- Drives a robot's axle from its gearmotor by a plastic link chain, at 1:1.
- Chain: 5 mm pitch, rungs 2.4 mm in diameter, 4 mm between the inner plates. The motor's sprocket has 14 teeth, 52.3 mm away.
- Axle: 3 mm square carbon rod, not to be notched. Two 0.9 mm leads lie on one of its flats and pass right through this part.
- Datum: the chain's middle plane. The turning flange of the bearing sleeve, 8 mm across, lies 10.4 mm inboard; this part must bear on it to locate the axle. The bearing's fixed flange, 12.2 mm across, is 1 mm further in.
- Torque: 0.06 N m steady at 40 rpm, 0.22 N m stalled.
- Dry indoor use, no lubrication.
- Yearly need: five.

A 1:1 ratio means 14 teeth, so the pitch radius is 2.5/sin(180°/14) = 11.23 mm and a stalled motor pulls the chain with 0.22/0.01123 = 19.6 N. PA12 carries that and runs dry. Printed in powder, it needs no cutter for an unusual tooth and no broach for the square.

The teeth are 3.4 mm wide, 0.3 mm free of the plates on each side. Their seats give a rung 0.1 mm of play all round, and flanks opening at 30 degrees let it swing out past the tip. Four 2.5 mm holes pass through the disc.

An 11 mm hub runs 8.7 mm inboard, which brings its end exactly to the sleeve's flange and leaves it 1 mm off the fixed one. The 3.25 mm square bore takes the torque and has a 2.3 mm way for the leads.

A nylon-tipped M3 set screw in a heat-set insert only fixes the position along the rod.

CAD program (CadQuery, mm):

```python
"""Axle sprocket."""

from math import cos, pi, radians, sin
import cadquery as cq

M2 = 2
M3 = 3
M3_CLEAR = 3.2
INSERT_DS, INSERT_L = {M2: 3, M3: 4}, 3  # heat-set inserts
AXLE = 3
PRINTED_BORE = 3.25
WAY_W, WAY_DEPTH, WAY_CORNER = 2.3, 1.25, 0.55
LEAD_IN = 0.3
HUB_D = 11  # round the set screw
BODY_W, BODY_Y = 100, 10
ARM_W = 8
BEARING_YS = (BODY_Y - (BODY_W - ARM_W) / 2, BODY_Y + (BODY_W - ARM_W) / 2)
BEARING_FLANGE_T = 0.6
BLOCK_T = 4
SLEEVE_FLANGE_L = 1
BEARING_OUT = BLOCK_T / 2 + BEARING_FLANGE_T  # from the middle of the bearing's housing to the outer face of its fixed flange
CHAIN_PITCH = 5
TEETH = 14
CHAIN_Y = -50
CHAIN_RUNG_D = 2.4
PITCH_R = CHAIN_PITCH / 2 / sin(pi / TEETH)
TOOTH_W, TOOTH_H, TOOTH_PLAY, TOOTH_FLANK = 3.4, 1.4, 0.1, 30  # flanks open as in ISO 606, so that a rung swings clear of the tip
SPROCKET_HOLE_D, SPROCKET_HOLE_R, SPROCKET_HOLES = 2.5, 7.2, 4
SPROCKET_SCREW_Z = -TOOTH_W / 2 - 4


def keyed_hole(length):
    """The keyed bore from z = 0, with a lead-in at both ends."""
    way_l = AXLE / 2 + WAY_DEPTH
    way = (
        cq.Workplane("XY", origin=(0, way_l / 2, 0))
        .rect(WAY_W, way_l)
        .extrude(length)
        .edges("|Z")
        .fillet(WAY_CORNER)
    )
    hole = cq.Workplane("XY").rect(PRINTED_BORE, PRINTED_BORE).extrude(length).union(way)
    for plane in (cq.Plane.XY(), cq.Plane((0, 0, length), (1, 0, 0), (0, 0, -1))):
        lead_in = (
            cq.Workplane(plane)
            .rect(PRINTED_BORE + 2 * LEAD_IN, PRINTED_BORE + 2 * LEAD_IN)
            .extrude(LEAD_IN, taper=45)
        )
        hole = hole.union(lead_in)
    return hole


def side_hole(z, d, length, start=0.0):
    """A hole outward along +x, for a set screw."""
    return cq.Workplane("YZ", origin=(start, 0, z)).circle(d / 2).extrude(length)


def insert_hole(z, surface):
    """The seat of a heat-set insert in a face at x = surface, and the way on to the axis."""
    seat = side_hole(z, INSERT_DS[M3], INSERT_L + 0.1, surface - INSERT_L)
    return seat.union(side_hole(z, M3_CLEAR, surface))


def sprocket(hub_length):
    """Teeth about z = 0, with the hub toward -z."""
    seat, flank = CHAIN_RUNG_D / 2 + TOOTH_PLAY, radians(TOOTH_FLANK)
    touch = (-seat * sin(flank), seat * cos(flank))
    out = (touch[0] + 2 * TOOTH_H * cos(flank), touch[1] + 2 * TOOTH_H * sin(flank))
    gap = (
        cq.Workplane("XY")
        .moveTo(out[0], -out[1])
        .lineTo(touch[0], -touch[1])
        .threePointArc((-seat, 0), touch)
        .lineTo(*out)
        .close()
        .extrude(TOOTH_W, both=True)
        .val()
    )
    teeth = (
        cq.Workplane("XY")
        .circle(PITCH_R + TOOTH_H)
        .extrude(TOOTH_W / 2, both=True)
        .polarArray(PITCH_R, 0, 360, TEETH)
        .eachpoint(lambda loc: gap.moved(loc), combine="cut")
    )
    holes = (
        cq.Workplane("XY")
        .polarArray(SPROCKET_HOLE_R, 45, 360, SPROCKET_HOLES)
        .circle(SPROCKET_HOLE_D / 2)
        .extrude(TOOTH_W, both=True)
    )
    hub = cq.Workplane("XY", origin=(0, 0, -TOOTH_W / 2)).circle(HUB_D / 2).extrude(-hub_length)
    return teeth.cut(holes).union(hub)


AXLE_HUB_L = BEARING_YS[0] - BEARING_OUT - SLEEVE_FLANGE_L - CHAIN_Y - TOOTH_W / 2

result = (
    sprocket(AXLE_HUB_L)
    .cut(insert_hole(SPROCKET_SCREW_Z, HUB_D / 2))
    .cut(keyed_hole(TOOTH_W + AXLE_HUB_L).translate((0, 0, -TOOTH_W / 2 - AXLE_HUB_L)))
)
```
